- Brings metal powder in argon, at 2 bar, from a hose into a laser cladding nozzle.
- Datum: the nozzle's tip and axis.
- The nozzle is water-cooled copper, 20 mm in radius. It has a level socket 8.1 mm across, centred 36 mm above the tip, with a stop shoulder 15 mm from the axis.
- The hose, 8 mm inside, comes from above and must join at least 150 mm above the tip.
- From 188 mm up, the head's body is 35 mm to each side of the axis; stay 15 mm clear of its flank. Keep within 70 mm of the axis.
- Must survive a knock of 30 N on its free end, after any heat used to join it.
- Near the melt pool: heat and spatter.
- 60 a year.

A knock at the free end decides this pipe. The end is 130 mm above the socket, so 30 N gives 3.9 N m there. A tube of 8 x 1.5 mm has a section modulus of 42.6 mm³, which makes 92 MPa.

The pipe is silver-soldered into the copper, and that heat anneals it. Soft copper would then yield; phosphor bronze keeps about 140 MPa.

From the shoulder, 15 mm off the axis, it runs level to 58 mm, then turns straight up and ends 166 mm above the tip. It passes 19 mm outside the line of the body's flank. There is one bend, of 16 mm radius, twice the tube's diameter, so the powder meets no sharp corner. The 5 mm bore is clear throughout, and the plain 8 mm end takes the hose. That needs a hose clip: the hose fits without squeeze, and 2 bar pushes it off with 10 N.

The model, in build123d:

```python
"""Powder pipe. The origin lies on the nozzle's axis, 270 mm above its tip, with z up."""

from build123d import *

POWDER_Z = -234
CUT = Mode.SUBTRACT
POWDER_OUT, POWDER_UP, POWDER_BEND = 58, 130, 16
POWDER_PIPE, POWDER_WALL = 8, 1.5
POWDER_SEAT = 15
d = POWDER_PIPE
wall = POWDER_WALL
start = POWDER_SEAT
out = POWDER_OUT
z = POWDER_Z
up = POWDER_UP
radius = POWDER_BEND

with BuildPart() as pipe:
    with BuildLine(Plane.XZ) as path:
        FilletPolyline((start, z), (out, z), (out, z + up), radius=radius)
    with BuildSketch(Plane.YZ.offset(start)):
        with Locations((0, z)):
            Circle(d / 2)
            Circle(d / 2 - wall, mode=CUT)
    sweep(path=path.line)

result = pipe.part
```
